Design the carrier for the electronics in a robot's base, 200 a year. Coordinates are in mm from the robot's axis, x across and y to the rear.

It rests on four M4 spacers at (±122, ±38). Four 20 mm pillars pass at (±115, ±105). Motor cables rise at (±103, 0); each needs a 30 mm hole for its grommet. A 20 mm drain pipe passes at (-82, 30).

It carries these units, all on M3 screws driven from above, with no access below once fitted:

- servo driver, 150 x 97, holes 140 x 60 about (25, 88)
- computer, 100 x 82, holes 92 x 60 about (-52, -62)
- converter, 44 x 82, two holes 70 apart along y about (-78, 90)
- control board, 100 x 80, holes 90 x 70 about (52, -62)

Together they weigh about 1 kg. The driver and converter give off heat. The space is dry.

One flat plate can hold all four units. Aluminium 5052 in 2 mm sheet spreads the driver's heat and needs no coating in a dry space. Laser cutting makes every hole in one go, with no bends.

The outline joins two rectangles. The long one, 206 x 248 mm, covers the units' footprints; its sides at x = ±103 pass the pillars with 2 mm to spare. The cross one, 264 x 100 mm, reaches out to the spacers and leaves 10 mm beyond their centres. Corners are rounded to 5 mm.

The rear end overhangs the spacers. Driver and converter, about 5 N, act 50 mm beyond them, which puts only about 2 MPa into the plate.

As nobody can hold a nut below, the fourteen unit holes are 4.2 mm, for pressed-in M3 nuts and board spacers. The spacer holes are 4.5 mm, and the drain pipe has a 22 mm hole.

CAD program (build123d, mm):

```python
"""Equipment plate."""

from build123d import *

SHEET_T = 2
DOWNPIPE_AT = (-82, 30)
DOWNPIPE_HOLE = 22
CLEAR = {3: 3.4, 4: 4.5, 6: 6.6, 8: 9, 12: 13}  # clearance holes, ISO 273
CLINCH_HOLE = {3: 4.2, 4: 5.4}
GROMMET_HOLE = 30
MOTOR_LEAD_X = 103
GUIDE_Y = 38
STIRRUP_X = 140
STIRRUP_BOLT_X = 18
DRIVER_AT, DRIVER_HOLES = (25, 88), (140, 60)
COMPUTER_AT, COMPUTER_HOLES = (-52, -62), (92, 60)
CONVERTER_AT, CONVERTER_HOLE_PITCH = (-78, 90), 70
CONTROL_AT = (52, -62)
CONTROL_HOLES = (90, 70)


def grid(width, length, at=(0, 0)):
    return [(at[0] + i * width / 2, at[1] + j * length / 2) for i in (-1, 1) for j in (-1, 1)]


def pair(pitch, at=(0, 0)):
    return [(at[0] + i * pitch / 2, at[1]) for i in (-1, 1)]


def tandem(pitch, at=(0, 0)):
    return [(at[0], at[1] + j * pitch / 2) for j in (-1, 1)]


EQUIPMENT_SPOTS = grid(2 * (STIRRUP_X - STIRRUP_BOLT_X), 2 * GUIDE_Y)
UNIT_SCREWS = grid(*DRIVER_HOLES, DRIVER_AT) + grid(*COMPUTER_HOLES, COMPUTER_AT) + tandem(CONVERTER_HOLE_PITCH, CONVERTER_AT)


def holes(spots, diameter):
    """Round holes in the open sketch."""
    with Locations(*spots):
        Circle(diameter / 2, mode=Mode.SUBTRACT)


with BuildPart() as plate:
    with BuildSketch() as outline:
        with Locations((0, 15)):
            Rectangle(206, 248)
        Rectangle(2 * (STIRRUP_X - STIRRUP_BOLT_X + 10), 2 * (GUIDE_Y + 12))
        fillet(outline.vertices(), 5)
        holes(EQUIPMENT_SPOTS, CLEAR[4])
        holes(pair(2 * MOTOR_LEAD_X), GROMMET_HOLE)
        holes([DOWNPIPE_AT], DOWNPIPE_HOLE)
        holes(UNIT_SCREWS + grid(*CONTROL_HOLES, CONTROL_AT), CLINCH_HOLE[3])
    extrude(amount=SHEET_T)

result = plate.part
```
